- Leads 1.2 mm welding wire out of a round reel housing into a flexible liner, without kinking it.
- Housing wall: 2 mm clear plastic, 172 mm from the reel's axis at the wire's window, leaning 3 degrees. The window is 22 mm across, and its centre is 19 mm from the housing's rim. The wall may be drilled beside it.
- The coil is 240 mm across when partly used; the wire should leave it along its tangent.
- The 8 mm liner is held by a cable gland with an M16 x 1.5 thread, 7 mm long, and a 19 mm hexagon.
- The wire is live at welding voltage, and the liner tugs as the robot moves.
- Quantity: 300 a year.

A line that touches a 240 mm coil and crosses the wall at 172 mm meets the radius there at asin(120 / 172), about 45 degrees. The block therefore turns its outlet face 45 degrees to the wall, and one straight hole runs from the window to the gland.

Acetal insulates the live wire and is easily milled from plate. The block is 26 mm thick, which leaves 5 mm of wall round the M16 thread and a full seat for the hexagon, 22 mm over its corners. The outlet lies 34 mm from the window, deep enough for a thread of 10 mm.

The back is hollowed to the housing's radius, so that the thin wall isn't bent when the screws are tightened. Two M4 threads, 8 mm deep, lie one on each side of the window, about 48 mm apart along the wall. They take the liner's tug as a couple and stay clear of the slanting hole.

CAD program (CadQuery, mm):

```python
"""Wire guide. The origin is the middle of the window, on the outer face of the housing's wall: x points squarely out of the wall, and z up the wall to the housing's rim, 3 degrees off the reel's axis."""

import math
import cadquery as cq

Y, Z = cq.Vector(0, 1, 0), cq.Vector(0, 0, 1)
COARSE = {4: 0.7}  # metric thread pitches
POINT = 0.3  # height of a drill's point, in diameters


def polar(radius, angle):
    return radius * math.cos(math.radians(angle)), radius * math.sin(math.radians(angle))


GLAND_D, GLAND_THREAD = 16, 7
GLAND_PITCH = 1.5
SHELL_D = 346
SHELL_H = 63
SHELL_DRAFT = 3
LINER_Z = 44
GUIDE_ANGLE, GUIDE_L, GUIDE_W, GUIDE_TAIL, GUIDE_SCREW_ANGLES = -45, 34, 26, 26, (7, -9)  # a block aims the liner along the coil's tangent
LINER_WAY = cq.Vector(polar(1, SHELL_DRAFT)[0], 0, -polar(1, SHELL_DRAFT)[1])
LINER_AT = cq.Vector(SHELL_D / 2 - (SHELL_H - LINER_Z) * math.tan(math.radians(SHELL_DRAFT)), 0, LINER_Z)
GUIDE = cq.Location(cq.Plane(origin=LINER_AT, xDir=LINER_WAY, normal=LINER_WAY.cross(Y)))
GUIDE_WAY = cq.Vector(*polar(1, GUIDE_ANGLE), 0)
GUIDE_FIXINGS = [GUIDE.inverse * cq.Location((0, 0, 0), (0, 0, 1), a) * GUIDE for a in GUIDE_SCREW_ANGLES]


def tapped(spot, way, d, depth, pitch=None, pilot=0):
    """The cutter of a tapped hole. Threads are plain, at their major diameter."""
    pitch = pitch or COARSE[d]
    pilot = pilot or depth + 2 * pitch  # drilled on to this depth
    core = (d - pitch) / 2
    tool = (
        cq.Workplane("XZ")
        .polyline([(0, 1), (d / 2, 1), (d / 2, -depth), (core, -depth), (core, -pilot), (0, -pilot - 2 * POINT * core)])
        .close()
        .revolve(360, (0, 0), (0, 1))
    )
    place = cq.Location(cq.Plane(origin=spot, xDir=way.cross(Z), normal=way * -1))
    return cq.Workplane(obj=tool.val().moved(place))


radius, across = LINER_AT.x / LINER_WAY.x, Z.cross(GUIDE_WAY) * (GUIDE_W / 2)
outer, inner = GUIDE_WAY * GUIDE_L + across, GUIDE_WAY * GUIDE_L - across
near = cq.selectors.NearestToPointSelector

guide = (
    cq.Workplane("XY", origin=(0, 0, -GUIDE_W / 2))
    .polyline([(-10, inner.y), (inner.x, inner.y), (outer.x, outer.y), (12, GUIDE_TAIL), (-10, GUIDE_TAIL)])
    .close()
    .extrude(GUIDE_W)
    .edges(near((inner.x, inner.y, 0)))
    .fillet(2)
    .edges(near((outer.x, outer.y, 0)))
    .fillet(2)
    .edges(near((12, GUIDE_TAIL, 0)))
    .fillet(4)
)
guide = guide.cut(cq.Workplane("XY", origin=(-radius, 0, -GUIDE_W / 2)).circle(radius + 0.1).extrude(GUIDE_W))

guide = guide.cut(tapped(GUIDE_WAY * GUIDE_L, GUIDE_WAY * -1, GLAND_D, GLAND_THREAD + 3, GLAND_PITCH, GUIDE_L + 10))
for p in GUIDE_FIXINGS:
    spot = cq.Vector(p.toTuple()[0])
    way = cq.Vector((p * cq.Location((1, 0, 0))).toTuple()[0]) - spot
    guide = guide.cut(tapped(spot, way, 4, 8))

result = guide
```
